When the washer's side guides are reset for another crate width, one person slackens two M10 bolts, slides the guide's hanger and tightens them again. I need the piece behind the beam that receives both bolts, so that nobody has to hold nuts.

The bolts are 50 mm apart and pass through a 4 mm hanger and then a level slot, 10.5 mm wide, in the beam's 3 mm web. They reach 13 mm beyond the web. The beam's flange overhangs this side, with the start of its bend 27.5 mm above the bolts' line.

The joint holds by friction. In the worst case a pallet pushes the guide sideways with 125 N, 360 mm below the bolts. The spray is alkaline and hot. Ten of these go into each of 40 machines, 400 a year.

Two loose nuts would turn and drop, so I join them in one bar with two tapped M10 holes 50 mm apart. Each bolt keeps the bar from turning while the other is tightened, and one spanner is enough.

It is laser-cut from 8 mm stainless 304, 80 × 25 mm; the holes are then drilled and tapped. At 25 mm high it bears on 7 mm of web above and below the slot, and stays 15 mm clear of the beam's bend.

The thickness gives the thread. The push of 125 N at 360 mm makes 45 N m, or 900 N at each bolt. With a friction of 0.2 that asks for 4,500 N of clamping. Over 8 mm of thread, about 158 mm² in shear, this is 28 MPa. The bolts still come through by 5 mm, so all of the thread is used.

CAD program (CadQuery, mm):

```python
"""Hanger nut bar."""

import cadquery as cq

SIDES = (1, -1)  # one hole on each side of the bar's middle
HANGER_BOLT = 25
HANGER_NUT_BAR = (80, 25, 8)


def plate(w, h, t, holes=()):
    """Flat piece on z = 0; holes are (diameter, places)."""
    p = cq.Workplane("XY").rect(w, h).extrude(t)
    for d, at in holes:
        p = p.cut(cq.Workplane("XY").pushPoints(at).circle(d / 2).extrude(t))
    return p


result = plate(*HANGER_NUT_BAR, [(10, [(s * HANGER_BOLT, 0) for s in SIDES])])
```
